- A distance piece between a robot's tool flange and the gripper below it.
- Flange: ISO 9409-1-125-6-M10, with six M10 threads on a 125 mm circle, an 80 mm pilot recess 10 mm deep and a 10 mm dowel on the same circle, midway between two screws.
- Gripper's plate: same pattern, 12 mm thick, with an 80.2 mm centre hole.
- Why it's needed: a box on the gripper stands 39 mm above the mounting face. With the arm high and far out, the forearm comes down over that box to 5 mm below the flange's face.
- The gripper must go on one way only.
- Loads: 160 kg hanging, 250 N·m of twist.
- Its mass comes off the payload. Make 300 yearly.

The forearm sets the height. The box stands 39 mm up and the forearm dips 5 mm below the flange, so anything under 44 mm collides. At 50 mm the gap is about 6 mm.

Everything else is round, so the riser is turned from 6061-T6, 150 mm across with a 73 mm bore, then drilled and reamed. It weighs about 1.8 kg; steel would weigh nearly three times that.

Each end has a 79.96 mm spigot, 6 mm high, which centres it in the flange and centres the gripper on it. Six 11 mm holes let long M10 screws pass from the gripper's plate into the flange, so one set clamps all three pieces.

A reamed 10 mm hole takes a dowel at each end, which fixes the angle. If the dowel alone took the 250 N·m, it would carry 250 / 0.0625 = 4 kN.

The model, in build123d:

```python
"""Hand riser. A spigot and a dowel at each end set it one way only."""

import math
from build123d import *

CLEAR = {3: 3.4, 4: 4.5, 5: 5.5, 6: 6.6, 8: 9, 10: 11, 12: 13.5, 16: 17.5, 20: 22}


def circle_of(across, count, first=0.0):
    """Evenly spaced points on a bolt circle."""
    return [(across / 2 * math.cos(a), across / 2 * math.sin(a)) for a in (math.radians(first + k * 360 / count) for k in range(count))]


TOOL_PILOT = 80
DOWEL = 10
TOOL_BOLTS = circle_of(125, 6, 30)
TOOL_DOWEL = circle_of(125, 1)
RISER_D, RISER_H, RISER_BORE = 150, 50, 73  # keeps the hand clear of the forearm


def outline(points):
    """A polygon; a third number rounds that corner."""
    with BuildSketch() as sketch:
        Polygon(*[p[:2] for p in points], align=None)
        for x, y, radius in (p for p in points if len(p) == 3):
            fillet(sketch.vertices().sort_by_distance((x, y, 0))[0], radius)
    face = sketch.face()
    return face if face.normal_at().Z > 0 else -face


def section(points):
    """Half the section of a round piece about Z, from (radius, z); a third number chamfers that corner."""
    out = []
    for before, here, after in zip(points[-1:] + points, points, points[1:] + points[:1]):
        corner = Vector(here[:2])
        out += [corner + (Vector(p[:2]) - corner).normalized() * here[2] for p in (before, after)] if len(here) == 3 else [corner]
    return Plane.XZ * outline([(p.X, p.Y) for p in out])


def holes(diameter, points):
    """Through holes in a plate."""
    with Locations(*points):
        Hole(diameter / 2)


bore, spigot, outside = RISER_BORE / 2, TOOL_PILOT / 2 - 0.02, RISER_D / 2
with BuildPart() as part:
    revolve(section([(bore, -6), (spigot, -6, 0.5), (spigot, 0), (outside, 0, 1), (outside, RISER_H, 1), (spigot, RISER_H), (spigot, RISER_H + 6, 0.5), (bore, RISER_H + 6)]), Axis.Z)
    holes(CLEAR[10], TOOL_BOLTS)
    holes(DOWEL, TOOL_DOWEL)

result = part.part
```
